- Cross member of a tilting bed's frame, used in two places. Make one part serve both.
- Ends: two upright steel side plates, 8 mm thick, with inner faces 430 mm apart. Datum: midway between them, on the member's axis.
- Rear place: steel lugs at 170 mm either side of the middle carry two actuators. Each pushes with up to 10 kN, square to the member, along a line that passes 102 mm from its axis.
- Front place: a plate 340 mm wide and 100 mm high on its front face carries the backrest. This load is smaller.
- Room at the rear place: a cover's inner face, 52 mm behind the axis.
- Indoors, painted with the frame.
- Quantity: 120 a year.

The actuators twist this member more than they bend it. Each gives 10 kN x 102 mm = 1,020 N m of torque, carried to the nearer side plate, and 10 kN x 45 mm = 450 N m of bending.

Torque calls for a closed section. In 60 x 60 x 4 mm box tube it makes 41 MPa of shear, and the bending makes 31 MPa, together about 78 MPa. The push itself adds up to 25 MPa of shear in the two walls that lie along it. In one of them that makes 66 MPa of shear, as severe as about 115 MPa of tension and the most that the tube sees, a third of the 355 MPa at which S355 yields. An open channel of the same size and wall would see over 1,000 MPa of shear and fail.

The tube's flat faces also suit what is welded to it, lugs at the rear and the backrest's plate at the front. It reaches 30 mm behind its axis, well inside the cover. I saw it square from S355 to 430 mm, so that it fits between the side plates and is welded all round. It has no holes, and the front place takes the same piece.

CAD program (CadQuery, mm):

```python
"""Bed tube."""

import cadquery as cq

CHEEK_U = 215
BED_TUBE = 60


def box_tube(w, h, wall, length):
    """A square-cut box tube along x, centred on the origin."""
    outer = cq.Workplane("XY").box(length, w, h).edges("|X").fillet(2 * wall)
    inner = cq.Workplane("XY").box(length, w - 2 * wall, h - 2 * wall).edges("|X").fillet(wall)
    return outer.cut(inner)


result = box_tube(BED_TUBE, BED_TUBE, 4, 2 * CHEEK_U)
```
